Between a robot's last joint and its tool sits a force sensor. This is its spring: it carries the tool and strains measurably. Datum: the tool body's ledge and axis.

- Tool body: bore Ø80 mm; the ledge supports everything outside Ø55. Eight M3 screws come up through it at radius 31.5 mm, the first at 22.5°.
- Tool flange, from the other side: boss Ø30 mm with a pilot Ø9.96 × 3 mm; six M4 threads at radius 10 mm from 0°; two Ø4 mm dowels, 5 mm proud, at radius 11.5 mm, 90° and 270°. Its main disc begins 12 mm above the ledge.
- Foil strain gauges are bonded on the ledge side, in four equal groups.
- Load 100 N and 12 N m; 0.02 to 0.05 % strain at that moment.
- 200 a year.

The outside is held and the middle is loaded, so I join a rim and a hub by four spokes, one for each group of gauges. Four curved windows, 12 mm wide with round ends, leave short spokes, 7.1 mm wide at the waist, and the strain gathers in them under the foil.

Thickness sets the signal. At 8 mm, two spokes take 12 N m as a couple 42 mm apart, 286 N each. Over half their 12 mm length that is 1.7 N m at the hub, where a spoke is 9.6 mm wide and has 102 mm³: 17 MPa, or 0.024 % strain. 7075-T6 is far from yielding at that, which leaves reserve for a crash.

The rim has the M3 threads and the hub plain M4 holes, so each side is screwed from where a key can reach. The 10 mm bore centres the tool flange, and the dowel holes are reamed to slide.

It is turned, the windows are milled, and the surface stays bare for the gauge glue.

The model, in OpenSCAD:

```openscad
// Flexure. The force sensor's spring: a hub on four spokes.

$fn = 96;

CLEARANCE = 4.5;    // clearance hole of an M4 screw
THREAD = 3;
SLIP = 0.02;        // play of a pilot, on the radius
DOWEL_PLAY = 0.03;  // a dowel's reamed holes are this much over size
LEAD = 0.5;         // lead-in chamfer
FLEXURE_R = 40;
FLEXURE = 8;
FLEXURE_HUB_R = 15;
FLEXURE_RING_R = 27;
FLEXURE_SWEEP = 36;
FLEXURE_CIRCLE_R = 31.5;
HUB_CIRCLE_R = 10;
HUB_PILOT_R = 5;
HUB_DOWEL_R = 11.5;
HUB_DOWEL_ANGLES = [90, 270];
DOWEL = 4;
eps = 0.2;

function polar(radius, angle) = radius * [cos(angle), sin(angle)];

function around(count, first = 0) = [for (k = [0 : count - 1]) first + 360 * k / count];

// Points along an arc, without its last one.
function arc(center, radius, from, to, steps = 48) =
    [for (k = [0 : steps - 1]) center + polar(radius, from + (to - from) * k / steps)];

FLEXURE_ANGLES = around(8, 22.5);
HUB_ANGLES = around(6);

module flexure_profile() {
    r = FLEXURE_R - SLIP;
    polygon([
        [HUB_PILOT_R, 0],
        [r - LEAD, 0],
        [r, LEAD],
        [r, FLEXURE],
        [HUB_PILOT_R + LEAD, FLEXURE],
        [HUB_PILOT_R, FLEXURE - LEAD]
    ]);
}

module flexure_windows() {
    path_r = (FLEXURE_HUB_R + FLEXURE_RING_R) / 2;
    end_r = (FLEXURE_RING_R - FLEXURE_HUB_R) / 2;
    half = FLEXURE_SWEEP / 2;
    for (angle = around(4, 45))
        rotate(angle)
            polygon(concat(
                arc([0, 0], FLEXURE_RING_R, -half, half),
                arc(polar(path_r, half), end_r, half, half + 180),
                arc([0, 0], FLEXURE_HUB_R, half, -half),
                arc(polar(path_r, -half), end_r, 180 - half, 360 - half)
            ));
}

module through_hole(d) {
    translate([0, 0, -eps])
        cylinder(d = d, h = FLEXURE + 2 * eps);
}

// A reamed hole, countersunk at the top.
module dowel_hole(size) {
    d = size + DOWEL_PLAY;
    sink = size + 0.6;
    sink_depth = (sink - d) / 2;
    through_hole(d);
    translate([0, 0, FLEXURE - sink_depth])
        cylinder(r1 = d / 2, r2 = sink / 2 + eps, h = sink_depth + eps);
}

module flexure_holes() {
    for (angle = FLEXURE_ANGLES)
        translate(polar(FLEXURE_CIRCLE_R, angle)) through_hole(THREAD);
    for (angle = HUB_ANGLES)
        translate(polar(HUB_CIRCLE_R, angle)) through_hole(CLEARANCE);
    for (angle = HUB_DOWEL_ANGLES)
        translate(polar(HUB_DOWEL_R, angle)) dowel_hole(DOWEL);
}

module flexure() {
    difference() {
        rotate_extrude($fn = 288) flexure_profile();
        translate([0, 0, -eps])
            linear_extrude(FLEXURE + 2 * eps) flexure_windows();
        flexure_holes();
    }
}

flexure();
```
